Design the corner upright for the welded frame of a wafer edge grinder. One piece must fit all four corners. We build 40 machines a year, so 160 posts.

Heights are from its lower end. It stands on the base frame and ends at 1530 mm. Rails 50 mm high meet its two inward sides, with their middles at 256 and 1505 mm. The sides that take rails and screws lie 25 mm from its axis.

M5 screws go into it from two sides:
- from the front or back of the cabinet, for a side panel: 65, 530, 1000 and 1465 mm
- from the side that faces the cabinet's middle: 108, 138, 1392 and 1422 mm for the fascia's brackets, and 1265 mm for the electrics shelf

The machine weighs 600 kg. On an uneven floor two posts may carry it all, about 2950 N each. The room is clean, at 10 to 28 °C, with some damp low down.

The post is a 1530 mm length of 50 x 50 x 5 square tube in S235, sawn, drilled and tapped, then welded in and powder-coated with the frame. Flat sides suit butted rails and screwed sheets alike.

Strength does not set the section. At a screw hole about 830 mm² remain, so 2950 N gives 2950 / 830 = 3.6 MPa. The 5 mm wall is there for the threads: it holds six turns of M5, so no nuts have to be reached inside the tube.

One post has to serve left and right corners, so the holes are mirrored about its mid-length and two of the four posts stand upside down. That takes ten holes where nine are used. The spare one, the shelf hole's mirror image, comes at 265 mm and is covered by the end of the lower rail, which spans 231 to 281 mm.

The model, in CadQuery:

```python
"""Post, upright, with z = 0 at its mid-length, 765 mm above its lower end.

FOOT_PLATE_Z, SILL_Z, POST_Z and SHELF_Z are heights over the floor; the post's lower end stands at 177 mm.
"""

import cadquery as cq

SIDES = (-1, 1)
TUBE, TUBE_WALL, TUBE_R = 50, 5, 7.5
FOOT_PLATE_Z, PLATE_T = 115, 12
SILL_Z = FOOT_PLATE_Z + PLATE_T + TUBE / 2
POST_L = 1530
POST_Z = SILL_Z + TUBE / 2 + POST_L / 2
SIDE_SCREWS = (-700, -235, 235, 700)
BRACKET_Z, BRACKET_HOLES = 642, 30  # from the posts' middle
SHELF_Z = 1420
SHELF_SCREW = 22


def square_tube(length):
    bore = TUBE - 2 * TUBE_WALL
    inside = cq.Workplane("XY").box(bore, bore, length).edges("|Z").fillet(TUBE_R - TUBE_WALL)
    return cq.Workplane("XY").box(TUBE, TUBE, length).edges("|Z").fillet(TUBE_R).cut(inside)


# the holes are alike about its middle, so that one post serves all four corners
side_holes = (
    cq.Workplane("XZ", origin=(0, -TUBE / 2, 0))
    .pushPoints([(0, z) for z in SIDE_SCREWS])
    .circle(5 / 2)
    .extrude(-TUBE_WALL)
)
heights = (BRACKET_Z - BRACKET_HOLES / 2, BRACKET_Z + BRACKET_HOLES / 2, SHELF_Z + SHELF_SCREW - POST_Z)
bracket_holes = (
    cq.Workplane("YZ", origin=(-TUBE / 2, 0, 0))
    .pushPoints([(0, s * z) for s in SIDES for z in heights])
    .circle(5 / 2)
    .extrude(TUBE_WALL)
)
post = square_tube(POST_L).cut(side_holes).cut(bracket_holes)

result = post
```
